- First gear on a servomotor that drives one axis of a robot's wrist. Two per robot, 800 a year.
- Datum: the motor's flange face. The shaft is 24 mm, with a shoulder at 10 mm and its end at 58. It has a seat for an 8 x 7 key and an M8 thread in its end.
- The mating wheel has 57 teeth of module 2 at 20°, lies 85 mm from the motor's axis and is 18 mm wide, from 56 to 74 mm.
- The pinion goes in with the motor, through a 70 mm hole.
- Torque 12 N m rated, 32 at peak, in both directions; up to about 3,500 rpm. It runs in grease.
- The shop has no machine for grinding gear teeth.

A centre distance of 85 mm at module 2 leaves 28 teeth for the pinion. Its tip diameter is 60, which passes the 70 mm hole.

The wheel lies almost wholly beyond the shaft's end. So the pinion gets a long hub, 40 mm across, that seats on the shoulder at 10 mm and carries the teeth out to 55 to 75 mm. They overlap the wheel by 1 mm on each side. The bore runs right through, and a washer and screw at the end can clamp the hub against the shoulder.

At peak the teeth carry 32 / 0.028 = 1,140 N, about 90 MPa at the root. That is light for case-hardened 16MnCr5; the case is there for wear. The blank is turned, broached and hobbed, and its bore ground after hardening. The teeth are cut 0.1 mm thin to leave room for distortion, so some noise at top speed has to be accepted.

CAD program (CadQuery, mm):

```python
"""Short pinion."""

import math
import cadquery as cq

LEAD_IN = 0.5
BACKLASH = 0.05
PINION_TEETH = 28
WRIST_MODULE = 2
SHOULDER, RIM_START, END = 10, 55, 75
HUB_D = 40
KEY_SHAFT, KEY_W, KEY_H, KEY_SUNK = 24, 8, 7, 4


def polar(r, angle):
    return r * math.cos(math.radians(angle)), r * math.sin(math.radians(angle))


def half_gap(module, teeth, r, backlash=BACKLASH):
    """Half the angle of an involute tooth gap at radius r, in degrees."""
    pitch_r, pressure = module * teeth / 2, math.radians(20)
    here = math.acos(min(1, pitch_r * math.cos(pressure) / r))
    return math.degrees((math.pi / 2 + backlash) / teeth - math.tan(pressure) + pressure + math.tan(here) - here)


m, pitch_r, step = WRIST_MODULE, WRIST_MODULE * PINION_TEETH / 2, 360 / PINION_TEETH
root, low, tip = pitch_r - 1.25 * m, pitch_r - 0.85 * m, pitch_r + m

# a turned hub, with a lead-in on every free edge
hub_r, bore_r = HUB_D / 2, KEY_SHAFT / 2
hub = (
    cq.Workplane("XZ")
    .polyline([
        (hub_r - LEAD_IN, SHOULDER),
        (hub_r, SHOULDER + LEAD_IN),
        (hub_r, RIM_START),
        (root - 1, RIM_START),
        (root - 1, END),
        (bore_r + LEAD_IN, END),
        (bore_r, END - LEAD_IN),
        (bore_r, SHOULDER + LEAD_IN),
        (bore_r + LEAD_IN, SHOULDER),
    ])
    .close()
    .revolve(360, (0, 0), (0, 1))
)

# a rim of involute teeth with rounded roots; the first gap lies on +x
flank = [(root, half_gap(m, PINION_TEETH, low) - math.degrees(0.27 * m / root))]
flank += [(r, half_gap(m, PINION_TEETH, r)) for r in (low, pitch_r, tip)]

rim = cq.Workplane("XY", origin=(0, 0, RIM_START)).circle(root - 2).moveTo(*polar(*flank[0]))
for k in range(PINION_TEETH):
    rising = [polar(r, k * step + a) for r, a in flank]
    falling = [polar(r, (k + 1) * step - a) for r, a in flank]
    rim = (
        rim.radiusArc(rising[1], 0.5 * m)
        .threePointArc(rising[2], rising[3])
        .lineTo(*falling[3])
        .threePointArc(falling[2], falling[1])
        .radiusArc(falling[0], 0.5 * m)
        .lineTo(*polar(root, (k + 1) * step + flank[0][1]))
    )
rim = rim.close().extrude(END - RIM_START)

# Broached through the hub, on +x.
keyway_top = KEY_SHAFT / 2 - KEY_SUNK + KEY_H + 0.3
keyway = (
    cq.Workplane("XY", origin=(0, 0, SHOULDER))
    .center(keyway_top / 2, 0)
    .rect(keyway_top, KEY_W)
    .extrude(END - SHOULDER)
)

result = hub.union(rim).cut(keyway)
```
